When a reflex camera's mirror swings down, it must stop at 45° exactly, or the finder is out of focus. This part is the stop, and it must be adjustable from outside the box.

Distances are inward from the outer face of the box's side wall:
- Wall: 4 mm thick, with a 6 mm reamed bore. An M2 set screw in the wall bears on the part at 2 mm.
- Mirror carrier: its near edge is at 9.6 mm. Its underside touches the stop 40 mm from the hinge, and at 45° lies 2.5 mm from the bore's axis.
- Adjustment: at least 0.5° each way.
- The light beam passes 3.2 mm above the bore's axis; stay out of it.
- Load: up to 15 N if the mirror's lever is forced down.
- Set once with a screwdriver; 150 a year.

Half a degree at 40 mm is 0.35 mm, so a small eccentric does the job in one piece. The part turns in the wall, and its inner end is 5 mm across with its centre 0.4 mm off the axis. That gives 0.57° each way.

The eccentric's farthest point is 2.9 mm from the axis, inside the 5.98 mm journal, so the pin goes in from outside and stays clear of the beam. It ends at 15 mm and overlaps the carrier by 5.4 mm. A head 8 mm across and 1 mm thick rests on the wall and has a 1 mm screwdriver slot.

It is turned from 42CrMo4, the eccentric and the slot are milled, and it is blackened against glare. With 15 N at its tip, 11 mm from the wall, the bending stress is 15 x 11 / 12.3 = 13 MPa.

CAD program (FreeCAD, mm):

```python
"""Rest pin."""

import FreeCAD as App
import Part
from FreeCAD import Vector

BOX_X = 25
BOX_WALL = 4
REST_D, REST_JOURNAL, REST_THROW, REST_X = 5, 6, 0.4, 10  # an eccentric sets the mirror to 45 degrees
SLOT_DEPTH = 0.6

head = Part.makeCylinder(8 / 2, 1, Vector(0, 0, -1))
head = head.makeChamfer(0.2, [e for e in head.Edges if e.BoundBox.ZMax < -0.5])
journal = Part.makeCylinder((REST_JOURNAL - 0.02) / 2, BOX_WALL)
eccentric = Part.makeCylinder(
    REST_D / 2, BOX_X - REST_X - BOX_WALL, Vector(REST_THROW, 0, BOX_WALL)
)
slot = Part.makeBox(9, 1, 2 * SLOT_DEPTH, Vector(-9 / 2, -1 / 2, -1 - SLOT_DEPTH))

pin = head.multiFuse([journal, eccentric]).cut(slot).removeSplitter()

result = pin
Part.show(result)
```
